The hatch of a robotic mower swings on two of these, one at each side, fitted from below after the hatch is in place. Measured from the hinge axis and the machine's middle plane, the hatch's side has a bore of 5.24 mm from 58.1 to 62.5 mm; the cover's wall stands from 63.3 to 65.8 mm with a slot 5.3 mm wide, open downward; and a boss for a 2.9 mm thread-forming screw ends 7.4 mm below the axis at 79 mm. The cover's underside lies 2.9 mm above the axis and slopes down forward, to 2.0 mm at 4 mm ahead of it. Someone who pushes the open hatch at its free edge with 10 N loads each hinge with about 72 N, since the hatch stops only 16 mm from its axis. It is out of the sun but damp, and 40,000 are made a year.

The pin has to enter the hatch sideways, but the slot admits it only from below. So the bracket is an L with the pin moulded on: it rises through the slot, slides inward, and one screw fixes its foot under the boss.

The load acts about 6.0 mm from the upright. On a 5 mm pin that gives 72 × 6.0 / 12.3 = 35 MPa, so I use PA6-GF30; it holds this with reserve, and a separate steel pin is saved. The pin passes right through the hatch's side, 4.4 mm thick, and has a 0.5 mm chamfer to find the bore.

The upright is 3 mm thick and stands 0.5 mm clear of the cover's wall. It ends 1.8 mm above the axis, lower than the pin's top, to stay 0.2 mm under the cover at its front edge. The foot is 2.5 mm thick, with a 3.2 mm hole. The bracket is symmetrical along the mower, so one moulding turned round serves both sides. The mould parts through the pin's axis, and a side pin makes the screw hole.

CAD program (CadQuery, mm):

```python
"""Hinge bracket."""

import cadquery as cq

WALL = 2.5  # covers
FINE_DRAFT = 0.6  # bosses, ribs and deep walls
SMALL_CLEAR_D = 3.2
RIDGE_X = 31
RIDGE_Z = 275
ROOF_FALL = 0.225  # both roof planes, mm per mm
WELL_PLAN = [(235, 63.3), (-20, 62.8)]
HATCH_PLAN = [(234, 62.6), (-20, 63)]
HINGE_X = 218
HINGE_SINK = 5.5
HINGE_PIN_D = 5
HINGE_SCREW_Y, HINGE_SEAT_Z = 79, 220


def roof_z(x):
    return RIDGE_Z - ROOF_FALL * abs(x - RIDGE_X)


HINGE_Z = roof_z(HINGE_X) - HINGE_SINK

wall, seat, pin_end = WELL_PLAN[0][1] + WALL + 0.5, HINGE_SEAT_Z - HINGE_Z, HATCH_PLAN[0][1] - 4.8
profile = [(wall, 1.8), (wall + 3, 1.8), (wall + 3, seat), (HINGE_SCREW_Y + 5, seat), (HINGE_SCREW_Y + 5, seat - WALL), (wall, seat - WALL)]
outline = cq.Sketch().polygon(profile + profile[:1]).vertices().fillet(0.8).reset()

pin = (
    cq.Workplane("XZ", origin=(0, pin_end, 0))
    .circle(HINGE_PIN_D / 2)
    .extrude(pin_end - wall - 2)
    .faces("<Y")
    .chamfer(0.5)
)
screw_hole = (
    cq.Workplane("XY", origin=(0, HINGE_SCREW_Y, seat - 4))
    .circle(SMALL_CLEAR_D / 2)
    .extrude(5)
)
bracket = (
    cq.Workplane("YZ")
    .placeSketch(outline)
    .extrude(4, both=True, taper=FINE_DRAFT)
    .union(pin)
    .cut(screw_hole)
)

result = bracket
```
